At a robot's elbow a levelling crank swings on a fixed stub behind the lower arm, and 300 such stubs are needed a year. From the floor of a round seat in the arm, 112 mm across and 32 mm deep, the crank's two 30206 taper bearings have their outer cone faces at 45 and 85 mm, a 40 × 62 × 7 seal lies from 34.5 to 41.5 mm with its lip at 39 mm, a slotted M30 × 1.5 nut 10.7 mm high follows the outer cone, and a cap leaves room up to 99 mm. Nine M10 × 50 screws on an 88 mm circle pass through the stub and 18 mm of arm into a reducer behind, and the crank's rods load the bearings with up to 3.1 kN, acting 30.5 mm on the arm's side of the seat's floor.

The rods pull well to one side of the bearings, so the stub is mostly a bending part. About the inner bearing's load centre, 48.5 mm from the floor, the moment is 3.1 × 79 = 245 N m. On a 30 mm journal that is 92 MPa, which quenched and tempered 42CrMo4 carries easily through constant reversals.

The flange fills the 112 mm seat for centring and is 14 mm thick. Its nine 11 mm holes let the reducer's own screws hold it, so the arm needs no second bolt ring; 18 mm of thread engages.

A 40 mm neck stands up to 45 mm. It is the inner cone's shoulder and the seal's track, and its end tapers at 20° to open the lip. The journal is 0.015 mm under 30 mm, so the cones slide on by hand. Its last 15 mm are threaded, and it ends at 97 mm, 2 mm inside the cap.

Spigot, track and journal are turned in one chucking; track and journal are then ground.

CAD program (build123d, mm):

```python
"""Crank shaft."""

import math
from collections import namedtuple
from build123d import *

def polar(r, angle, about=(0, 0)):
    return (about[0] + r * math.cos(math.radians(angle)), about[1] + r * math.sin(math.radians(angle)))


def circle_of(r, count, first=0, about=(0, 0)):
    return [polar(r, first + 360 * k / count, about) for k in range(count)]


def corners_of(a, b, about=(0, 0)):
    return [(about[0] + i * a, about[1] + j * b) for i, j in ((1, 1), (-1, 1), (-1, -1), (1, -1))]


DRAFT = 1.5
LEAD = 0.5  # lead-in chamfer of seats and shafts
PLAY = 0.04  # off the diameter of spigots and slip fits
G6 = -0.015  # on the diameter of journals: their inner rings stand still under the load, and slide on by hand
SEAL_LEAD = 20  # degrees, on the tapers that open a shaft seal's lip
CLEAR = {3: 3.4, 4: 4.5, 5: 5.5, 6: 6.6, 8: 9, 10: 11, 12: 13.5}
Reducer = namedtuple("Reducer", "d flange_z flange_t spigot spigot_l body body_z out out_z bolts screw out_bolts out_screw sun planet gear_z gear_t")
J3 = Reducer(159, 50, 20, 128, 5, 128, 85, 112, 95, circle_of(72.5, 16, 11.25), 6, circle_of(44, 9), 10, 20, 44, 45, 9)
HEAD_FLOOR_Y = 128
CRANK_BEARING, CRANK_BEARING_Y = (30, 62, 17.25, 16, 14), (173, 213)  # 30206
STUB_FLANGE_T = 14
STUB_NECK = 40
STUB_LEAD = 1.5
CRANK_THREAD = 15
WAYS = {"+X": (1, 0, 0), "-X": (-1, 0, 0), "+Y": (0, 1, 0), "-Y": (0, -1, 0), "+Z": (0, 0, 1), "-Z": (0, 0, -1)}


def side(y):
    """A sketch plane for (x, z) at y. It faces -y."""
    return Plane.XZ.offset(-y)


def level(z):
    return Plane.XY.offset(z)


def spans(circles, inset=0):
    """The straights of a belt run anticlockwise round circles (x, y, r); it passes inside those with a negative r."""
    out = []
    for (x0, y0, r0), (x1, y1, r1) in zip(circles, circles[1:] + circles[:1]):
        way = math.degrees(math.atan2(y1 - y0, x1 - x0) - math.asin((r1 - r0) / math.hypot(x1 - x0, y1 - y0)))
        out.append((polar(r0 - inset, way - 90, (x0, y0)), polar(r1 - inset, way - 90, (x1, y1)), way))
    return out


def belt(circles, inset=0):
    """The face inside that belt."""
    runs, edges = spans(circles, inset), []
    for (x, y, r), (_, start, way_in), (end, stop, way_out) in zip(circles, runs[-1:] + runs, runs):
        if r:
            turn = (way_out - way_in) % 360 if r > 0 else -((way_in - way_out) % 360)
            edges.append(Edge.make_three_point_arc(start, polar(r - inset, way_in + turn / 2 - 90, (x, y)), end))
        edges.append(Edge.make_line(end, stop))
    return Face(Wire(edges))


def pad(w, h, r, at=(0, 0)):
    return [(*spot, r) for spot in corners_of(w / 2 - r, h / 2 - r, at)]


def lean(height, angle=DRAFT):
    return height * math.tan(math.radians(angle))


def turned(profile, mode=Mode.ADD):
    """Revolves points (r, z) about z."""
    revolve(Plane.XZ * Face(Wire.make_polygon(profile)), Axis.Z, mode=mode)


def point(face, at, spot):
    """The point at a spot of the plane that lies square to face, at the coordinate at."""
    out = list(spot)
    out.insert("XYZ".index(face[1]), at)
    return Vector(*out)


Cut = namedtuple("Cut", "name kind face at spots d depth more")


def drilled(name, face, at, spots, d, depth, through=True):
    return Cut(name, "drill", face, at, spots, d, depth, {"through": through})


def machine(cuts):
    tools = []
    for cut in cuts:
        inward = -Vector(WAYS[cut.face])
        for spot in cut.spots:
            top = point(cut.face, cut.at, spot)
            if cut.kind == "flat":
                plane = {"X": Plane.YZ.offset, "Y": side, "Z": level}[cut.face[1]](cut.at)
                tools.append(Solid.extrude(plane * belt(pad(*cut.d, spot)), inward * cut.depth))
                continue
            r, core, lead = cut.d / 2, cut.more.get("island", 0) / 2, LEAD * cut.more.get("seat", False)
            profile = [(core + lead, 0), (r + lead, 0), (r, lead), (r, cut.depth), (core, cut.depth), (core, lead)] if core else [(0, 0), (r + lead, 0), (r, lead), (r, cut.depth), (0, cut.depth)]
            if core:
                profile[0] = (core - lead, 0)
            if cut.kind == "tap" and not cut.more["through"]:
                pilot, floor = r - cut.more["pitch"] / 2, cut.depth + 2.5 * cut.more["pitch"]
                profile[-1:] = [(pilot, cut.depth), (pilot, floor), (0, floor)]
            if cut.kind == "drill" and not cut.more["through"]:  # the drill's point
                profile[-1] = (0, cut.depth + 0.3 * cut.d)
            if cut.kind == "ream" and not cut.more["through"]:  # the drill goes deeper than the reamer
                pilot = r - (0.1 if cut.d < 12 else 0.15)
                profile[-1:] = [(pilot, cut.depth), (pilot, cut.depth + 1), (0, cut.depth + 1)]
            section = Face(Wire.make_polygon(list(dict.fromkeys(profile))))
            tools.append(Plane(top, z_dir=inward) * Solid.revolve(Plane.XZ * section, 360, Axis.Z))
    if tools:
        add(tools, mode=Mode.SUBTRACT)


def shaft(*steps, bore=0):
    """The half section of steps (diameter, up to z), from z = 0, with lead-ins at both ends."""
    out, z = [(bore / 2, 0)], 0
    for d, to in steps:
        out += [(d / 2, z), (d / 2, to)]
        z = to
    (r0, _), (r1, _) = out[1], out[-1]
    return [out[0], (r0 - LEAD, 0), (r0, LEAD), *out[2:-1], (r1, z - LEAD), (r1 - LEAD, z), (bore / 2, z)]


def seal_taper(d, z, lead):
    """The end of a seal's track at z."""
    return [(d / 2, z - lead / lean(1, SEAL_LEAD)), (d / 2 - lead, z)]


def crank_shaft_section(stock=0):
    """stock: left on the diameters that are ground; it runs out before the thread."""
    shoulder, long = CRANK_BEARING_Y[0] - HEAD_FLOOR_Y, CRANK_BEARING_Y[1] + CRANK_THREAD - 3 - HEAD_FLOOR_Y
    journal, seats = CRANK_BEARING[0] + G6, long - CRANK_THREAD
    out = shaft((J3.out - PLAY, STUB_FLANGE_T), (STUB_NECK + stock, shoulder), (journal + stock, long))
    run_out = [((journal + stock) / 2, seats), (journal / 2, seats + 1)] if stock else []
    return [*out[:5], *seal_taper(STUB_NECK + stock, shoulder, STUB_LEAD + stock / 2), out[6], *run_out, *shaft((journal, long))[-3:]]


CRANK_SHAFT = crank_shaft_section()
CRANK_SHAFT_CUTS = [drilled("screws", "-Z", 0, J3.out_bolts, CLEAR[10], STUB_FLANGE_T)]
profile = CRANK_SHAFT
cuts = CRANK_SHAFT_CUTS

with BuildPart() as piece:
    turned(profile)
    machine(cuts)

result = piece.part
```
